- Sits on the lower end of a vertical ball screw and passes a lock nut's clamp to the inner rings of two angular-contact bearings.
- Datum: the screw's shoulder, measured downward. The bearings fill 0 to 28 mm.
- Journal 20 mm across. Its M20 x 1 thread starts 38 mm down, under a relief groove 1.5 mm wide that lets the nut run on until it clamps.
- The bearing's inner ring is 28.6 mm across at its face; the part must touch no other ring.
- The bearing block ends 34 mm down, with a 40 mm hole below the bearings.
- The lock nut is 30 mm across and must be reached by a hook wrench from the side.
- Axial thrust up to 5.4 kN; take twice that as the clamp.
- Turns at up to 3,000 rpm. 300 a year.

The nut has to clamp the bearings from outside their block. A ring 10 mm long ends 38 mm below the shoulder, where the thread begins. That puts the nut 4 mm clear of the block, so a hook wrench can reach it.

The outside diameter is 28 mm, just under the inner ring's 28.6, so the ring is well supported and nothing touches the outer one. The bore of 20.1 mm slides over the journal. The nut's end has 0.3 mm chamfers.

Across that chamfered face the clamp gives 10,800 / 253 = 43 MPa, which C45 takes without hardening. What matters more is that the faces are parallel, since a tilted ring would load the bearings unevenly. The part is turned from bar and then faced to length in soft jaws.

The model, in build123d:

```python
"""Lift spacer. z = 0 is its face on the bearings, 28 mm below the screw's shoulder; z runs down, toward the nut."""

import math
from build123d import *

B7204 = (20, 47, 14)
LIFT_SPACER_L = 10


def shape(points, plane=Plane.XY, corner=0):
    with BuildSketch(plane) as sketch:
        area = sum(a[0] * b[1] - a[1] * b[0] for a, b in zip(points, [*points[1:], points[0]]))
        Polygon(*(points if area > 0 else points[::-1]), align=None)
        if corner:
            fillet(sketch.vertices(), corner)
    return sketch.sketch


def stepped(*steps):
    """Half the section of a turned piece from (diameter, z) corners; a third figure chamfers that corner."""
    corners, points = [Vector(step[0] / 2, step[1]) for step in steps], []
    for k, (step, corner) in enumerate(zip(steps, corners)):
        sides = [corner + (other - corner).normalized() * step[2] for other in (corners[k - 1], corners[(k + 1) % len(steps)])] if len(step) > 2 else [corner]
        points += [(round(point.X, 3), round(point.Y, 3)) for point in sides]
    return points


def spacer_section(bearing, length, shaft=None):
    inside, outside = (shaft or bearing[0]) + 0.1, math.floor(ring_shoulder(bearing))
    return stepped((inside, 0), (outside, 0), (outside, length, 0.3), (inside, length, 0.3))


def ring_shoulder(bearing):
    return bearing[0] + 0.32 * (bearing[1] - bearing[0])


with BuildPart() as spacer:
    revolve(shape(spacer_section(B7204, LIFT_SPACER_L), Plane.XZ))

result = spacer.part
```
